In a drone's gimbal, a fork carries the camera between its pitch bearings and turns about the roll axis. You design its lower half, into which the bearings' parts are bonded. Origin on the pitch axis; x aft, y right, z up.

- Pitch motor: 34 mm in diameter and 26 mm long, outward from y = 44. A 35.2 mm bead lies 10 to 11.5 mm out, with a flat at x = -17.
- Left bush: 10 mm in diameter, from y = -46 to -51.
- Roll hub: an 18 mm neck from x = 82 to 86 at y = 6, with a 22 mm collar ahead of it and a 2 mm key pin at y = -6.2.
- Upper half: meets you at z = 0. Its M2 screws reach 5 mm down at (25, 55), (74.2, 26), (74.2, -24) and (21, -53.5).

The camera, 0.53 kg, swings within 65 mm of the pitch axis, or 61 mm beyond y = ±40, and fills y = -44 to 44; on its right a cover's tab, 41 to 48 mm from that axis, reaches y = 48. Stay within 72 mm of the roll axis on the left and 78 mm on the right, and ahead of x = 86. Eight fine wires run inside from hub to motor. Landings reach three times the weight. 20,000 a year.

At three times its weight the camera pulls with 15.6 N, which is 1.3 N·m at the roll hub. That is little for metal, so stiffness and true seats matter more. I die-cast it in A380 and tap four M2 holes.

The split at z = 0 runs through both axes. Motor, bush and hub are therefore laid into half-round seats and bonded, and the wires laid in, before the upper half closes the box.

Walls are 1.5 mm round a hollow section 20 mm high when closed. The crossbar's inner face is at x = 70.6, 5.6 mm clear of the swinging camera, and its back at 85.4. The round end about the hub reaches x = 69.5, which leaves 4.5 mm.

On the right a 38 mm half-can surrounds the motor. A groove takes the bead and a key meets its flat, so the motor can neither slide nor turn. Webs left in the hollow support the roll hub's neck and the left bush, and a notch takes the key pin.

Screw bosses are 6.4 mm across, with 6 mm of thread for the 5 mm that enters.

The part in build123d (millimetres):

```python
"""Yoke lower."""

import math
from functools import cache
from build123d import *

DRAFT, CAST_DRAFT = 1.0, 1.5
CAST_SHUT_DRAFT = 5
CAST_WALL = 1.5
GLUE_GAP = 0.1
PITCH = {2: 0.4, 3: 0.5, 4: 0.7}  # ISO metric coarse
ROLL_Y = 6  # the roll axis passes through the centre of gravity, beside the camera's middle
ROLL_FACE = 86
PITCH_FACE = 44
CAN_D = 38
CAN_L = 28
YOKE_H = 20
YOKE_SCREWS = [(25, 55), (74.2, 26), (74.2, -24), (21, -53.5)]
HALF_SEAT = 5
HALF_BOSS_D, HALF_COUNTERBORE = 6.4, 4.5  # DIN 974 for M2 cap screws
CAMERA_L = 106
HUB_NECK_D = 18
HUB_NECK_L = 4
KEY_R = 12.2
HOUSING_D = 34
WEB_Z = (10, 11.5)
STOP_GAP = (-42.5, 150)
STOP_LUG_R = (15.6, 16.85)
STOP_LUG_Z = (-0.1, 2.2)
ROLL_RANGE = (-90, 60)
CUT = Mode.SUBTRACT
CENTRE = [(0, 0)]


def rect(w, h, x=0, y=0):
    return span(x - w / 2, x + w / 2, y - h / 2, y + h / 2)


def span(x0, x1, y0, y1):
    return [(x0, y0), (x1, y0), (x1, y1), (x0, y1)]


def bar(a, b, width):
    a, b = Vector(a), Vector(b)
    side = (b - a).normalized().cross(Vector(0, 0, width / 2))
    return [(p.X, p.Y) for p in (a + side, b + side, b - side, a - side)]


def polar(r, count, start=0):
    return [(r * math.cos(a), r * math.sin(a)) for a in (math.radians(start + 360 * k / count) for k in range(count))]


def outline(points, r=0, inset=0):
    """The face inside the points, set in by inset, its corners rounded to r."""
    points = [Vector(p) for p in points]
    if sum(a.cross(b).Z for a, b in zip(points, points[1:] + points[:1])) < 0:
        points.reverse()
    corners = []
    for before, p, after in zip(points[-1:] + points, points, points[1:] + points[:1]):
        u, v = (p - before).normalized(), (after - p).normalized()
        turn = math.atan2(u.cross(v).Z, u.dot(v))
        p += Vector(0, 0, 1).cross(u + v) * (inset / (1 + u.dot(v)))
        radius = max(r - inset * math.copysign(1, turn), 0.4) if r else 0
        reach = radius * math.tan(abs(turn) / 2)
        corners.append((p - u * reach, p + (v - u).normalized() * radius * (1 / math.cos(turn / 2) - 1), p + v * reach))
    edges = []
    for corner, following in zip(corners, corners[1:] + corners[:1]):
        edges += [Edge.make_three_point_arc(*corner)] if r else []
        edges.append(Edge.make_line(corner[2], following[0]))
    return Face(Wire(edges))


def lean(height, draft):
    return abs(height) * math.tan(math.radians(draft))


def tiers(points, levels, r=0, at=Plane.XY, mode=Mode.ADD):
    """Loft of one outline through levels of (height, inset)."""
    return loft([at.offset(z) * outline(points, r, inset) for z, inset in levels], ruled=True, mode=mode)


def pad(points, z0, z1, r=0, draft=DRAFT, at=Plane.XY, mode=Mode.ADD):
    """Drafted extrusion, full size at z0."""
    return tiers(points, [(z0, 0), (z1, lean(z1 - z0, draft))], r, at, mode)


def slab(points, z0, z1, r=0, at=Plane.XY, mode=Mode.ADD):
    """Straight extrusion."""
    return extrude(at.offset(z0) * outline(points, r), z1 - z0, dir=at.z_dir, mode=mode)


def turned(profile, spots=CENTRE, at=Plane.XY, mode=Mode.ADD):
    """A profile of (radius, height) revolved at each spot."""
    solid = Solid.revolve(Plane.XZ * Face(Wire.make_polygon(profile)), 360, Axis.Z)
    add([at.location * Pos(x, y) * solid for x, y in spots], mode=mode)


def posts(d, z0, z1, spots=CENTRE, draft=DRAFT, at=Plane.XY, mode=Mode.ADD):
    """Drafted round bosses, d across at z0."""
    turned([(0, z0), (d / 2, z0), (d / 2 - lean(z1 - z0, draft), z1), (0, z1)], spots, at, mode)


def holes(d, z0, z1, spots=CENTRE, draft=0, at=Plane.XY):
    posts(d, z0, z1, spots, draft, at, CUT)


def gate_land(edge, out, width, z0, z1):  # a raised land, where the gate is cut off
    slab(bar(Vector(edge) + Vector(out) * 0.05, Vector(edge) - Vector(out), width), z0, z1)


def sector(r0, r1, z0, z1, start, angle, at=Plane.XY, mode=CUT):
    """Cuts or adds part of a ring."""
    add(at.location * Solid.revolve(Plane.XZ.rotated((0, 0, start)) * outline(span(r0, r1, z0, z1)), angle, Axis.Z), mode=mode)


def spoke(r, angle):
    return polar(r, 1, angle)[0]


def drill(at, along, d, depth, **more):
    return {"at": list(at), "along": list(along), "d": d, "depth": depth, **more}


def tap(at, along, size, length):
    return drill(at, along, size - PITCH[size], length + 3 * PITCH[size], tap=size, tap_depth=length)


def drilled(table):
    """Cuts a table of drilled, reamed and tapped holes."""
    for hole in table:
        at, r, depth = Plane(hole["at"], z_dir=hole["along"]), hole.get("ream", hole["d"]) / 2, hole["depth"]
        turned([(0, -0.5), (r, -0.5), (r, depth), (0, depth + 0.6 * r)], at=at, mode=CUT)
        if "tap" in hole:
            holes(hole["tap"], -0.5, hole["tap_depth"], at=at)


YOKE_HUB_PLANE = Plane((ROLL_FACE, ROLL_Y, 0), (0, 0, 1), (1, 0, 0))
PITCH_PLANE = Plane((0, PITCH_FACE, 0), (1, 0, 0), (0, 1, 0))
IDLER_PLANE = Plane((0, -PITCH_FACE, 0), (1, 0, 0), (0, -1, 0))
BUSH_D = 10
BUSH_Z = (2, 7)
NECK_WEB = 0.25 - HUB_NECK_L
KEY_SPOT = (0, KEY_R)
KEY_NOTCH = 2.2


def motor_can(at):
    r = CAN_D / 2
    turned([(0, 0.6), (r - 0.5, 0.6), (r, 1.2), (r, CAN_L - 2.4), (r - 1.8, CAN_L - 0.6), (1.2, CAN_L), (0, CAN_L)], at=at)


def motor_room(at):
    """The seat of a cartridge, with a keyed groove for its bead."""
    r, (web, back) = (HOUSING_D + GLUE_GAP) / 2, WEB_Z
    turned([(0, 0), (r, 0), (r, web - 0.15), (r + 0.7, web - 0.1), (r + 0.7, back + 0.1), (r, back + 0.15), (r, CAN_L - 2.2), (1.2, CAN_L - 1.6), (0, CAN_L - 1.6)], at=at, mode=CUT)
    slab(span(-r - 1, -r - 0.02, -5.2, 5.2), web - 0.5, back + 0.5, at=at)


def puck(at, r, depth, wall=0):
    """The round end of a link on a cartridge's output."""
    turned([(0, -wall), (r - wall - 0.6, -wall - 0.5), (r - wall, -wall - 1.2), (r - wall, wall + 2 - depth), (r - wall - 1.5, wall + 0.5 - depth), (1.2, wall - depth), (0, wall - depth)], at=at)


def seat_web(at, pull, reach, width):
    """Leaves a drafted web in a shell's hollow, from the parting to the far wall."""
    pad(span(0, reach, -width / 2, width / 2), 0, CAMERA_L / 2, draft=-DRAFT, at=Plane(at.origin, at.z_dir, pull), mode=CUT)


def hub_seat(at, key):
    """The bore that closes round a hub's neck, and the notch for its key pin."""
    holes(HUB_NECK_D + GLUE_GAP, 1, -HUB_NECK_L, at=at)
    if key:
        holes(KEY_NOTCH, 1, -HUB_NECK_L, [key], at=at)


def stop_arc(travel):
    return [end - turn for end, turn in zip(STOP_GAP, travel)]


def stop_land(travel):
    """What the stop lug overhangs, seen along the die's pull."""
    tip, r = max(stop_arc(travel), key=lambda angle: abs(angle - 90)), sum(STOP_LUG_R) / 2
    x, y = spoke(STOP_LUG_R[0], tip)
    return [(0, y - lean(x, CAST_SHUT_DRAFT)), (x, y), spoke(r, tip), spoke(r, (tip + 90) / 2), (0, r)]


def stop_lug(at, travel):
    start, end = stop_arc(travel)
    sector(*STOP_LUG_R, -1, STOP_LUG_Z[1], start, end - start, at, Mode.ADD)
    slab(stop_land(travel), -1, STOP_LUG_Z[0], at=at)


def close_half(spots, height, at, side, sunk):
    """Keeps one half of a hollow link, with its screw bosses."""
    slab(rect(400, 400), 0, -side * 100, at=at, mode=CUT)
    posts(HALF_BOSS_D, 0, side * (height - 1), spots, -CAST_DRAFT, at)
    if sunk:
        holes(HALF_COUNTERBORE, side * HALF_SEAT, side * height, spots, -2, at)


def half_holes(spots, at, side, sunk):
    way = at.z_dir * side
    return [drill(p, way, 2.4, HALF_SEAT + 2) if sunk else tap(p, way, 2, 6) for p in map(at.from_local_coords, spots)]


YOKE_GATE_Y, YOKE_ELBOW = -24, [(66, -60), (ROLL_FACE - 0.6, -36)]
YOKE_HOLES = {side: half_holes(YOKE_SCREWS, Plane.XY, side, side > 0) for side in (-1, 1)}


def yoke_half(side, cast):
    back, half = ROLL_FACE - 0.6, YOKE_H / 2
    fork = [(4, -60), *YOKE_ELBOW, (back, 36), (64, 67), (4, 67), (4, 51), (58, 51), (70.6, 34), (70.6, -34), (60, -47), (4, -47)]
    with BuildPart() as yoke:
        tiers(fork, [(0, 0), (side * (half - 1.5), 0.25), (side * half, 1.7)], 5)
        puck(YOKE_HUB_PLANE, 18, 16.5)
        motor_can(PITCH_PLANE)
        turned([(0, 1.7), (14, 2.1), (15, 2.7), (15, 15), (13, 17), (1.2, 17.5), (0, 17.5)], at=IDLER_PLANE)
        with BuildPart(mode=CUT):
            tiers(fork, [(0, CAST_WALL), (side * (half - 2.3), CAST_WALL + 0.3), (side * (half - CAST_WALL), 2.6)], 5)
            puck(YOKE_HUB_PLANE, 18, 16.5, CAST_WALL)
            turned([(0, 3.3), (13.4, 3.8), (13.4, 14.4), (12.3, 15.5), (1.2, 16), (0, 16)], at=IDLER_PLANE)
            seat_web(YOKE_HUB_PLANE, (0, 0, side), NECK_WEB, 29)
            seat_web(IDLER_PLANE, (0, 0, side), BUSH_Z[1] - 0.3, 15)
        motor_room(PITCH_PLANE)
        holes(BUSH_D + GLUE_GAP, 0, BUSH_Z[1], at=IDLER_PLANE)
        if side > 0:
            stop_lug(YOKE_HUB_PLANE, ROLL_RANGE)
        else:
            gate_land((ROLL_FACE - 0.35, YOKE_GATE_Y), (1, 0), 12, 0, -1.4)
        hub_seat(YOKE_HUB_PLANE, KEY_SPOT)
        close_half(YOKE_SCREWS, half, Plane.XY, side, side > 0)
        if not cast:
            drilled(YOKE_HOLES[side])
    return yoke.part


@cache
def make_yoke_lower(cast=False):
    return yoke_half(-1, cast)


result = make_yoke_lower()
```
